- Covers the belt drive on the side of a robot's forearm, and comes off to reach the belt.
- Datum: the wrist axis, with x toward the torch and y up. The motor's axis is at (-159.7, 44.3) mm.
- Rim: flat and machined. Round the wrist axis it runs from radius 36.5 to 46 mm, round the motor from 29 to 38.5 mm. The lower side is straight, the upper one hollow with a radius of about 300 mm. The cover is bedded on it with liquid gasket.
- M4 threads: at radius 41.5 about the wrist axis (78°, -8°, -102°), at radius 34 about the motor (80°, 168°, 256°), and at (-86, -13.5).
- Pulleys and shafts end 1 mm below the rim's plane.
- Load: a hand leaning on it, 200 N.
- Spatter and dust outside, IP50. It passes close to fixtures.
- 400 a year.

With the pulleys only 1 mm below, the cover must be flat inside and hardly give. A 4 mm plate of 6061-T6 does that. Over the 73 mm opening, 200 N bends it by less than 0.05 mm.

It is laser-cut, since the outline has curves all round and 400 a year would not repay a press tool. The outline follows the rim and stands 0.5 mm beyond it: 46.5 mm radius at the wrist, 39 mm at the motor, and a 300 mm hollow along the top.

The outer edge is then milled to a 1.5 mm radius, so that it slides off a fixture or a sleeve and does not catch. Seven 4.5 mm holes match the threads. The one on the long lower side keeps the gasket pressed between the two ends.

The model, in build123d:

```python
"""Belt cover. The wrist axis is at x = 575, y = 0; the face on the rim is at z = 0, and the outside looks toward +z."""

import math
from build123d import *

FORE_L = 575  # x of the wrist axis
CLEAR = {3: 3.4, 4: 4.5, 5: 5.5, 6: 6.6, 8: 9, 10: 11, 12: 13.5, 14: 15.5, 16: 18}  # ISO 273


def polar(r, angle, about=(0, 0)):
    return about[0] + r * math.cos(math.radians(angle)), about[1] + r * math.sin(math.radians(angle))


def lobes(a, ra, b, rb, hollow=(0, 0)):
    """Two circles joined by tangents; hollow gives the left and the right one a concave radius."""
    a, b = Vector(*a), Vector(*b)
    span, way = (b - a).length, (b - a).normalized()
    sides = []
    for sign, big in zip((1, -1), hollow):
        across = way.rotate(Axis.Z, 90 * sign)
        if big:
            along = (span**2 + (big + ra) ** 2 - (big + rb) ** 2) / (2 * span)
            centre = a + way * along + across * math.sqrt((big + ra) ** 2 - along**2)
            p, q = a + (centre - a).normalized() * ra, b + (centre - b).normalized() * rb
            sides.append(Edge.make_three_point_arc(p, centre + ((p + q) / 2 - centre).normalized() * big, q))
        else:
            out = way * ((ra - rb) / span) + across * math.sqrt(1 - ((ra - rb) / span) ** 2)
            sides.append(Edge.make_line(a + out * ra, b + out * rb))
    ends = [Edge.make_three_point_arc(sides[0] @ t, tip, sides[1] @ t) for t, tip in ((0, a - way * ra), (1, b + way * rb))]
    face = Face(Wire(sides + ends))
    return face if face.normal_at().Z > 0 else -face


def disc(d, about=(0, 0)):
    return Pos(*about) * Face(Wire.make_circle(d / 2))


BELT_PITCH = 3
BELT_TEETH = 135
MOTOR_TEETH = 24
INPUT_TEETH = 25
BELT_SPAN = BELT_PITCH * (BELT_TEETH - (MOTOR_TEETH + INPUT_TEETH) / 2) / 2
COVER_T = 4
COVER_EDGE = 1.5
BELT_SLOPE = 15.5
J5_MOTOR_AT = polar(BELT_SPAN, 180 - BELT_SLOPE, (FORE_L, 0))
FAR_LOBES = ((J5_MOTOR_AT[0], J5_MOTOR_AT[1] + 3), 38, (FORE_L, 4.5), 42.5)  # of the cable cover on the forearm's other side, which is not built here
COVER_SCREWS = [polar(34, a, J5_MOTOR_AT) for a in (80, 168, 256)] + [polar(41.5, a, (FORE_L, 0)) for a in (78, -8, -102)] + [(489, -13.5)]
FAR_SCREWS = [polar(33, a, FAR_LOBES[0]) for a in (80, 168, 256)] + [polar(37.5, a, FAR_LOBES[2]) for a in (80, 8)] + [(531, -21.5), (470, -3.5)]


def cover_outline(way, inset=0):
    """Of the belt cover (way 1) or the cable cover (way -1)."""
    a, ra, b, rb = (J5_MOTOR_AT, 39, (FORE_L, 0), 46.5) if way > 0 else FAR_LOBES
    return lobes(a, ra - inset, b, rb - inset, (300 + inset, 0))


def pierced(outline, *holes):
    """A flat with round holes, each (diameter, places)."""
    return outline - [disc(d, p) for d, points in holes for p in points]


def forearm_cover_flat(way):
    return pierced(cover_outline(way), (CLEAR[4], COVER_SCREWS if way > 0 else FAR_SCREWS))


way = 1

with BuildPart() as cover:
    extrude(forearm_cover_flat(way), amount=COVER_T, dir=(0, 0, way))
    fillet(cover.faces().sort_by(Axis.Z)[-(way > 0)].outer_wire().edges(), COVER_EDGE)

result = cover.part
```
